In a 3 t hoist the fixed end of the load chain hangs from a cross stay in the frame. Two of these plates, side by side, link the stay to the chain's anchor bolt. The datum is the stay's axis.

- Stay: 20 mm diameter. The plates swing on it to follow the chain.
- Chain: the last link, of 8 mm wire, stands upright between the plates, whose inner faces are 9 mm apart.
- Anchor bolt: M10, plain under the chain, head 16 mm across flats. It is fitted from the side after the body is closed, and the body's rim reaches 32 mm below the datum. On the side that the bolt comes from, the head of a cover screw at the bottom of the rim reaches 35.4 mm.
- The slack chain passes beside the stay. Keep within 25 mm of the datum there.
- Load: 14.7 kN on the pair, 7.4 kN on each plate; 11 kN each at proof load, without permanent set.
- Dust and damp air, stored indoors.
- 16,000 a year, two per hoist.

This is a flat tension link, so it is blanked from 5 mm C45 and then quenched and tempered. One thickness throughout suits a press tool at 16,000 a year.

The holes are 46 mm apart. That puts the bolt 14 mm below the body's rim and 10.6 mm below the cover screw's head. With the plates hanging straight, the bolt's head, 9.2 mm in radius, passes the screw with 1.4 mm to spare.

The upper eye is 32.5 mm across with a 20.3 mm hole, which leaves 0.3 mm of play for swinging on the stay. It stays well inside the slack chain's path. The lower end is 22 mm wide round a 10.2 mm hole.

The lower hole is the weakest section: 7.4 kN / (11.8 × 5 mm) = 125 MPa, or about 190 MPa at proof load. Pressure on the bolt is 7.4 kN / (10 × 5 mm) = 148 MPa. A 20 mm radius blends the wide eye into the shank without a sharp corner.

The model, in CadQuery:

```python
"""Suspension plate."""

import cadquery as cq

STAY_D = 20
STRAP_L = 46
STRAP_EYE = 32.5
STRAP_END = 22
STRAP_T = 5
ANCHOR_HOLE = 10.2

blank = (
    cq.Workplane("XY")
    .circle(STRAP_EYE / 2)
    .extrude(STRAP_T)
    .union(
        cq.Workplane("XY")
        .center(0, -STRAP_L / 2)
        .slot2D(STRAP_L + STRAP_END, STRAP_END, 90)
        .extrude(STRAP_T)
    )
    .edges("|Z")
    .filter(lambda e: -STRAP_L / 2 < e.Center().y < -1)
    .fillet(20)
)

strap = (
    blank.faces(">Z")
    .workplane(origin=(0, 0, 0))
    .hole(STAY_D + 0.3)
    .faces(">Z")
    .workplane(origin=(0, -STRAP_L, 0))
    .hole(ANCHOR_HOLE)
)

result = strap
```
